The piece sits between two frame plates of a robot's torso and holds the drive that swings the arm. Datum: the drive's axis at its mounting face; y outward, x forward, mm.

- Frame plates: faces at x ±47; M4 screws at y -4 and -20, z ±16.
- Drive: 82 across, reaching 58 inward from y = 0. Pilot 66.88, standing out 2; six M3 on a 75 circle; two 3 mm dowels on 75 at 60° and 240°. The other arm has the same drive, turned over about x.
- Arm link: a 56 mm boss turns in the pilot's bore. Its lug, 10° wide, reaches radius 32.9 between y 2.3 and 6.5, and points forward at mid-travel. The link's face turns at y = 6.5.
- The arm must be stopped at ±167°, against 75 N m, or its cables wind up.
- 400 a year, half for each side; both arms stop behind.

Two jobs meet here: a flange for the drive, and an end stop that takes its full torque. The stop settles the material, 7075, milled from plate.

A 4 mm flange carries the drive. Behind it two end blocks run 26 mm inward between the frame plates. They are hollowed to the drive's round, so they are thinnest at mid-height, 5.7 mm. At z ±16 they have 8.9 mm, which is where the M4 screws find their thread.

The stop is a lug 16° wide at the back of the bore, standing in to radius 29.8. With the arm's lug of 10° it stops the arm at 167° either way. 75 N m at 31.4 mm is 2.4 kN; on 3.1 x 3.9 mm of contact that makes about 200 MPa. Small round reliefs beside the lug let the cutter run out.

For the other arm the mount is turned over together with its drive, with its lug still behind. So the dowel holes at 60° and 240° serve both arms; the pair at 120° and 300° stays empty.

CAD program (FreeCAD, mm):

```python
"""Shoulder mount. Sits between the ears of the frame plates and holds the shoulder pitch unit; its stop lug juts inward from the wall of the pilot bore."""

import math
import FreeCAD as App
import Part
from FreeCAD import Vector


class PITCH_STOP:
    half = 8
    inner = 29.8
    outer = 44
    proud = 2.2
    bore = 33.2
    gap = 0.3
    cove = 1.7


LEAD = 0.4  # lead-in chamfer
CLOSE = 0.02  # by which a bearing's seat is tight, and a journal or dowel slides
PITCH = {2.5: 0.45, 3: 0.5, 4: 0.7, 5: 0.8, 6: 1}
CLEAR = {2.5: 2.9, 3: 3.4, 4: 4.5, 5: 5.5, 6: 6.6}
PILOT_HIGH = 2


class SMALL:
    od = 82
    pilot = 67
    mount_circle = 75
    mount_screw = 3
    mount_count = 6
    flange = 4
    mount_dowel = (3, 16)
    dowel_angle = 60


SADDLE_PLAY = 0.3


class TORSO:
    inner = 47
    ear = 22


EDGE_THREAD = (4, 8.5)
SHOULDER_SCREWS = ((-4, 16), (-4, -16), (-20, 16), (-20, -16))
X = Vector(1, 0, 0)
Y = Vector(0, 1, 0)


def polar(radius, angle):
    return radius * math.cos(math.radians(angle)), radius * math.sin(math.radians(angle))


def bolt_circle(diameter, count, start=None):
    """Evenly spaced points, which straddle the x axis unless a start angle is given."""
    return [polar(diameter / 2, (180 / count if start is None else start) + k * 360 / count) for k in range(count)]


def holes(part, places, steps):
    """Stepped holes: each step is (diameter, depth), along the direction of each place."""
    drills = []
    for point, way in places:
        z = 0
        for d, depth in steps:
            drills.append(Part.makeCylinder(d / 2, depth - z, point + way * z, way))
            z = depth
    return part.cut(drills)


def tapped(size, depth):
    """The steps of a thread with room under the tap; here the core hole comes out in the hollow for the drive."""
    return [(size, depth), (size - PITCH[size], depth + 3 * PITCH[size])]


def pattern(points):
    """Places (x, z) on the seat, looking along +y."""
    return [(Vector(x, 0, z), Y) for x, z in points]


def ahead(points, x, way):
    """Places (y, z) on a face square to X."""
    return [(Vector(x, y, z), X * way) for y, z in points]


def mount_dowels(u, hand=1):
    return bolt_circle(u.mount_circle, 2, hand * u.dowel_angle)


def mount_holes(part, u, stop):
    """The pilot bore and bolt circle by which a flange holds a unit, and holes for its two dowels in either hand."""
    part = part.cut(Part.makeCylinder(stop.bore, u.flange, Vector(0, 0, 0), Y))
    part = part.cut(Part.makeCylinder(u.pilot / 2, PILOT_HIGH + stop.gap, Vector(0, 0, 0), Y))
    part = part.cut(Part.makeCone(u.pilot / 2 + LEAD, u.pilot / 2, LEAD, Vector(0, 0, 0), Y))
    part = holes(part, pattern(bolt_circle(u.mount_circle, u.mount_count)), [(CLEAR[u.mount_screw], u.flange)])
    return holes(part, pattern(mount_dowels(u) + mount_dowels(u, -1)), [(u.mount_dowel[0] + CLOSE, u.flange)])


def fixed_lug(stop, middle, a, b):
    def at(radius, angle):
        x, z = polar(radius, angle)
        return Vector(x, a, z)

    low, high = middle - stop.half, middle + stop.half
    outline = Part.Wire([
        Part.LineSegment(at(stop.inner, low), at(stop.outer, low)).toShape(),
        Part.Arc(at(stop.outer, low), at(stop.outer, middle), at(stop.outer, high)).toShape(),
        Part.LineSegment(at(stop.outer, high), at(stop.inner, high)).toShape(),
        Part.Arc(at(stop.inner, high), at(stop.inner, middle), at(stop.inner, low)).toShape(),
    ])
    return Part.Face(outline).extrude(Y * (b - a))


def edge_places(points):
    """Places in both edges that lie against the frame plates."""
    return ahead(points, TORSO.inner, -1) + ahead(points, -TORSO.inner, 1)


def pitch_stop_reliefs(depth):
    """The cutter runs out into these on both sides of the fixed lug."""
    s = PITCH_STOP
    reliefs = []
    for side in (1, -1):
        angle = s.half + math.degrees(math.atan2(s.cove, s.bore))
        x, z = polar(math.hypot(s.bore, s.cove), 180 + side * angle)
        reliefs.append(Part.makeCylinder(s.cove, depth, Vector(x, 0, z), Y))
    return reliefs


u, t, s = SMALL, TORSO, PITCH_STOP

# flange, with the corners between disc and ears rounded
mount = Part.makeCylinder(u.od / 2 + 1, u.flange, Vector(0, 0, 0), Y)
mount = mount.fuse(Part.makeBox(2 * t.inner, u.flange, 2 * t.ear, Vector(-t.inner, 0, -t.ear))).removeSplitter()
corners = [
    e for e in mount.Edges
    if e.BoundBox.YLength > u.flange - 0.01
    and abs(abs(e.CenterOfMass.z) - t.ear) < 0.01
    and abs(e.CenterOfMass.x) < t.inner - 1
]
mount = mount.makeFillet(6.5, corners)

# ears, hollowed for the drive
ears = Part.makeBox(2 * t.inner, 26, 2 * t.ear, Vector(-t.inner, -26, -t.ear))
ears = ears.cut(Part.makeCylinder(u.od / 2 + SADDLE_PLAY, 28, Vector(0, -27, 0), Y))
mount = mount.fuse(ears).removeSplitter()

mount = mount_holes(mount, u, s)
mount = mount.fuse(fixed_lug(s, 180, PILOT_HIGH + s.gap, u.flange + s.proud)).removeSplitter()
for relief in pitch_stop_reliefs(u.flange):
    mount = mount.cut(relief)
mount = holes(mount, edge_places(SHOULDER_SCREWS), tapped(*EDGE_THREAD))

result = mount.removeSplitter()
Part.show(result)
```
